Two white lamps shine from the nose of a small camera drone. This part frames them and fills the window in the nose.

Distances run forward from the lamp board's front face, sideways from the centre plane, and up from lamp height.
- Nose skin: 8.5 mm ahead and flat for 10 mm each side, then curving back to a slope of about 32°. This holds at the body's seam, 0.3 mm below lamp height; from there the skin leans back, by 4° going up and 3° going down.
- Window: 4 mm high in the middle (2.3 up, 1.7 down), 6.8 mm round each lamp (3.4 up and down), about 51 mm wide. The body's seam crosses it, so the body can't hold the part firmly.
- Lamp board: 44 x 7 x 1 mm, held in slots of the body. It takes 1.4 mm screws at 6 mm each side, 0.3 up.
- Two lenses at 18 mm each side: barrel 4.2 mm, reaching 6.6 mm ahead; rear flange 5.6 mm across and 1 mm thick, against the board.
- Stray light must not leak round the lenses.
- Outdoor use, dry; 60,000 a year.

The board is the only firm neighbour, so the surround is screwed to it and floats in the window with 0.1 mm all round. Two 3.3 mm bosses reach back to the board for the screws.

Black ABS, injection moulded, blocks the light and follows the curved nose in one piece. The band is 1.8 mm thick and lies 0.8 mm behind the nose skin at the seam, but only 0.5 mm at the window's top, where the skin leans back. Round each lamp an oval rim, 11 x 6 mm and turned 7°, stands 0.5 mm proud of the band and encloses a shallow dish. In an oval 5 mm high, the lens bore would cut into this 0.7 mm rim and leave 0.3 mm above and below the lens, a lip that fills poorly and chips. At 6 mm the dish is 4.6 mm high and clears the 4.4 mm bore by 0.1 mm above and below, so the rim keeps its 0.7 mm. The oval still lies 0.3 mm inside the window.

Behind each dish a sleeve with a 4.4 mm bore guides the lens, 0.1 mm clear all round. The sleeve runs back to the board, where a counterbore 1 mm deep, exactly the thickness of the lens flange, takes the flange. Screwing on the board therefore traps both lenses without glue, and the sleeves keep light from spilling sideways out of the barrels.

If the sleeve stopped at the flange, the flange's edge would stay bare, 1 mm high all round. Light would spill from it into the nose and could show through the 0.1 mm gap round the band. The counterbore, 1 mm deep, covers the whole edge. It is 5.8 mm across, so the 5.6 mm flange enters with 0.1 mm all round and rests on 0.6 mm of a ledge 0.7 mm wide. The sleeve narrows from 6.8 mm across at the band to 6.6 mm at the board, which leaves a 0.4 mm wall round the flange, thin but only 1 mm long. The sleeve can't be wider: the floor of the nose lies 3.5 mm below lamp height, and the sleeve clears it by 0.1 mm.

The model, in CadQuery:

```python
"""Light surround, in the drone's own axes: forward is -y, up is +z, and x = 0 is the centre plane.
The lamp board's front face is at y = -64.5, and lamp height is z = 35.8."""

import math
import cadquery as cq

THIN = 1.0
DRAFT, STEEP = 1.0, 0.7  # degrees: on the sleeves, and on the bosses
PLAY = 0.1
SMALL_SCREW_PILOT, SMALL_SCREW_BOSS = 1.1, 3.2
DECK = 31.0
UPPER_SEAM = 35.5
NOSE = [(15.5, -73, 20), (26.4, -66.3, 6), (32.2, -48, 35)]
CHIN_PLAN = [*NOSE, (32.2, -28.5, 5), (18, -24, 3)]
MASK = [(8, 34.1, 8), (15, 32.3, 8), (23, 32.6, 5), (26.3, UPPER_SEAM, 2.2), (23.3, 39, 4), (16, 39.3, 10), (8, 38.1, 10)]
EYE_X, EYE_Z, EYE_LONG, EYE_HIGH, EYE_TURN = 18, 35.8, 11, 6, 7
LENS_D, LENS_FLANGE = 4.2, 5.6  # the flange is THIN thick
NOSE_BOARD_Y = -64.5
NOSE_SCREW_X = 6
NOSE_SCREW_Z = 36.1


def pair(x, z):
    """The spot, and its mirror image on the left, as (z, x) for the ZX plane."""
    return [(z, side * x) for side in (1, -1)]


def whole(half):
    """The corners of a symmetric outline from those of its right half."""
    return [*half, *((-x, y, r) for x, y, r in reversed(half) if x)]


def outline(corners, inset):
    """A sketch through corners (x, y, radius), drawn in by inset."""
    face = cq.Face.makeFromWires(cq.Wire.makePolygon([cq.Vector(x, y, 0) for x, y, _ in corners], close=True))
    for x, y, r in corners:
        corner = min(face.Vertices(), key=lambda v: math.hypot(v.X - x, v.Y - y))
        face = face.fillet2D(r, [corner])
    return cq.Sketch().face(face.outerWire().offset2D(-inset, "intersection")[0])


def behind_nose(inset):
    return cq.Workplane("XY", origin=(0, 0, DECK)).placeSketch(outline(whole(CHIN_PLAN), inset)).extrude(10)


def eyes(inset):
    """An oval of eight arcs, extruded forward from the board, on both sides."""
    a, b = EYE_LONG / 2 - inset, EYE_HIGH / 2 - inset
    angles = [math.radians(22.5 * k) for k in range(-1, 16)]
    points = [(a * math.cos(t), b * math.sin(t)) for t in angles]
    oval = (
        cq.Workplane("XZ", origin=(EYE_X, NOSE_BOARD_Y, EYE_Z))
        .transformed(rotate=(0, 0, EYE_TURN))
        .moveTo(*points[0])
    )
    for k in range(0, 16, 2):
        oval = oval.threePointArc(points[k + 1], points[k + 2])
    return oval.close().extrude(NOSE_BOARD_Y + 75).mirror("YZ", union=True)


screws, lenses = pair(NOSE_SCREW_X, NOSE_SCREW_Z), pair(EYE_X, EYE_Z)

rims = eyes(0).intersect(behind_nose(0.3)).cut(behind_nose(1.2))

# They start just inside the band's back, clear of the rounded corner between the nose's skin and floor
sleeves = (
    cq.Workplane("ZX", origin=(0, -72, 0))
    .pushPoints(lenses)
    .circle((LENS_FLANGE + 1.3) / 2)
    .extrude(NOSE_BOARD_Y + 72, taper=DRAFT)
    .intersect(behind_nose(2.5))
)

dishes = eyes(0.7).cut(behind_nose(1.5))

bosses = (
    cq.Workplane("ZX", origin=(0, -71, 0))
    .pushPoints(screws)
    .circle((SMALL_SCREW_BOSS + 0.1) / 2)
    .extrude(NOSE_BOARD_Y + 71, taper=STEEP)
)

part = (
    cq.Workplane("XZ", origin=(0, NOSE_BOARD_Y - 0.2, 0))
    .placeSketch(outline(whole(MASK), PLAY))
    .extrude(NOSE_BOARD_Y - 0.2 + 75)
    .intersect(behind_nose(0.8))
    .cut(behind_nose(2.6))
    .union(rims)
    # Sleeves for the lenses and bosses for the board
    .union(sleeves)
    .cut(dishes)
    .union(bosses)
)

board = cq.Workplane("ZX", origin=(0, NOSE_BOARD_Y, 0))
# Counterbores, so that the sleeves cover the edges of the lens flanges
part = part.copyWorkplane(board).pushPoints(lenses).cboreHole(LENS_D + 2 * PLAY, LENS_FLANGE + 2 * PLAY, THIN)
part = part.copyWorkplane(board).pushPoints(screws).hole(SMALL_SCREW_PILOT, 5)

result = part
```
